The inspection lamps beside a robot's cameras need a weatherproof body, two per robot and 200 a year. Each holds a 3 W LED module, 31.8 mm across and 20 long, and in front of it either a lens or a bezel, up to 35.8 mm across and seated 3 mm deep. The lamp sits on a 12 mm wide, flat-topped support that runs from 1 to 43 mm ahead of the lamp's back; two M4 screws come through it at 8 and 22 mm and reach 7 mm into the lamp, and a lead of up to 3 mm comes through at 36 mm, in a silicone sleeve 5.5 mm across that is pressed into the lamp and seals its hole. A hand may pull the front end away from the support with 100 N. The module has no cooling of its own.

The screws ask for solid metal at the back, and heat for a thick wall behind the module. I turn the body from 42 mm 6061 bar, 83 mm long, and leave the first 31 mm solid, which gives the M4 threads a full 10 mm. The module's 3 W enter farther forward, through the shoulder that it is bonded to, and the 11 mm wall behind that spreads them into the outer surface.

From the front, a 36 mm recess 3 mm deep takes lens or bezel, and a 32 mm bore runs on to a shoulder where the module is bonded. Behind it, a 20 mm bore leaves room for the lead, which enters by a 5 mm side hole.

A flat milled 1 mm deep is 12.8 mm wide, just over the support's 12. When the front is pulled, the body pivots on the support's back edge: 100 × 82 mm puts about 350 N on the front screw, which the thread carries. Powder coat finishes the outside. Recess, bores and threads are masked: a coat of 0.08 mm would take 0.16 of the 0.2 mm that module and bezel have to spare, and clog the threads.

CAD program (build123d, mm):

```python
"""Lamp body. Along z, with its flat on +x."""

import math
from build123d import *

LAMP_D = 42
LAMP_L = 83
LAMP_FLAT = 20
LAMP_BORE = 32
LED_Z = 55
LAMP_SCREW_XS = (8, 22)
LAMP_LEAD_X = 36
PITCH = {2.5: 0.45, 3: 0.5, 4: 0.7, 5: 0.8, 6: 1, 8: 1.25}


def tan(angle):
    return math.tan(math.radians(angle))


def facing(points, normal):
    return [Plane(p, z_dir=normal).location for p in points]


def rounded(points, radii=0):
    """A closed outline with a radius at each corner."""
    face = Face(Wire.make_polygon(points))
    for p, r in zip(points, radii if isinstance(radii, list) else [radii] * len(points)):
        if r:
            face = face.fillet_2d(r, [face.vertices().sort_by_distance((*p, 0))[0]])
    return face if face.normal_at().Z > 0 else -face


def pad(face, plane, amount, both=False):
    """A sketch laid on a plane and extruded."""
    return Solid.extrude(plane.offset(-amount * both).location * face, plane.z_dir * amount * (1 + both))


def spun(profile):
    """A profile of (radius, z) revolved about z."""
    return Solid.revolve(Face(Wire.make_polygon([(r, 0, z) for r, z in profile])), 360, Axis.Z)


def bores(places, d, depth, above=0.5):
    """Plain holes that go into the work at each place."""
    return [p * Pos(0, 0, -depth) * Solid.make_cylinder(d / 2, depth + above) for p in places]


def blind_threads(places, d, depth):
    """Tapped holes at the major diameter, with the tap drill's run-on and point."""
    r, floor = (d - PITCH[d]) / 2, depth + 2.5 * PITCH[d]
    hole = spun([(0, 1), (d / 2, 1), (d / 2, -depth), (r, -depth), (r, -floor), (0, -floor - r * tan(31))])
    return [p * hole for p in places]


def oblong(x0, x1, y0, y1, r=0):
    return rounded([(x0, y0), (x1, y0), (x1, y1), (x0, y1)], r)


r, bore = LAMP_D / 2, LAMP_BORE / 2
with BuildPart() as body:
    add(spun([(0, 0), (r - 2, 0), (r, 2), (r, LAMP_L - 1), (r - 1, LAMP_L), (bore + 2, LAMP_L), (bore + 2, LAMP_L - 3), (bore, LAMP_L - 3), (bore, LED_Z), (10, LED_Z), (10, 31), (0, 31)]))
    add(pad(oblong(LAMP_FLAT, r + 1, -r, r), Plane.XY, 44), mode=Mode.SUBTRACT)
    add(blind_threads(facing([(LAMP_FLAT, 0, z) for z in LAMP_SCREW_XS], (1, 0, 0)), 4, 10) + bores(facing([(LAMP_FLAT, 0, LAMP_LEAD_X)], (1, 0, 0)), 5, 14), mode=Mode.SUBTRACT)

result = body.part
```
